- Keeps a needle bearing ring in an open half seat, midway along a worm shaft.
- Datum: shaft axis, at the middle of the ring.
- Ring: 100 mm outside, 80 mm bore, 30 mm wide. It is thin and must stay round.
- The pedestal below ends at axis height. It is 144 mm wide and 30 mm thick, with M10 threads 21 mm deep at ±61 mm.
- The shaft is 80 mm across here. With the cap off, shaft and ring must slide out lengthwise together.
- Two wheels of 130 mm radius turn above, their centres 152.4 mm up and 152.4 mm to either side along the shaft.
- The gears press the shaft down into the pedestal, so the cap sees only stray loads. It runs in hot oil.
- Yearly need: 25.

The gears never press upward, so this cap locates the ring and doesn't clamp it. Its half bore is 100.1 mm, which leaves the thin ring unpinched when the screws are tight.

The pedestal seat must stay plain for the ring to slide out, so the end stops belong in the cap. I make it 40 mm thick and cut a recess 30.2 mm long. That leaves a 4.9 mm lip at each end, bored to 92 mm, which covers 4 mm of the ring's face and clears the shaft.

The block is S235 flat bar, sawn, then milled in two set-ups: the joint face and screw holes first, the half bore and recess second. At 62 mm high it has 12 mm of metal over the ring, and its top corners stay 30 mm clear of the wheels. Two 11 mm holes pass the M10 screws.

CAD program (FreeCAD, mm):

```python
"""Pedestal cap. Its two lips keep the needle ring in place without pinching it."""

import FreeCAD as App
import Part
from FreeCAD import Vector

WORM_BORE = 100
STEADY_W = 30
PEDESTAL_W = 144
CAP_W, CAP_H, CAP_LIP_D, CAP_PLAY, CAP_SCREW_X = 40, 62, 92, 0.1, (-61, 61)
SCREW_CLEAR = 11

cap = Part.makeBox(PEDESTAL_W, CAP_H, CAP_W, Vector(-PEDESTAL_W / 2, 0, -CAP_W / 2))
cap = cap.cut(Part.makeCylinder(CAP_LIP_D / 2, CAP_W, Vector(0, 0, -CAP_W / 2)))
ring_w = STEADY_W + 2 * CAP_PLAY
cap = cap.cut(Part.makeCylinder((WORM_BORE + CAP_PLAY) / 2, ring_w, Vector(0, 0, -ring_w / 2)))
for x in CAP_SCREW_X:
    cap = cap.cut(Part.makeCylinder(SCREW_CLEAR / 2, CAP_H, Vector(x, 0, 0), Vector(0, 1, 0)))

result = cap
Part.show(result)
```
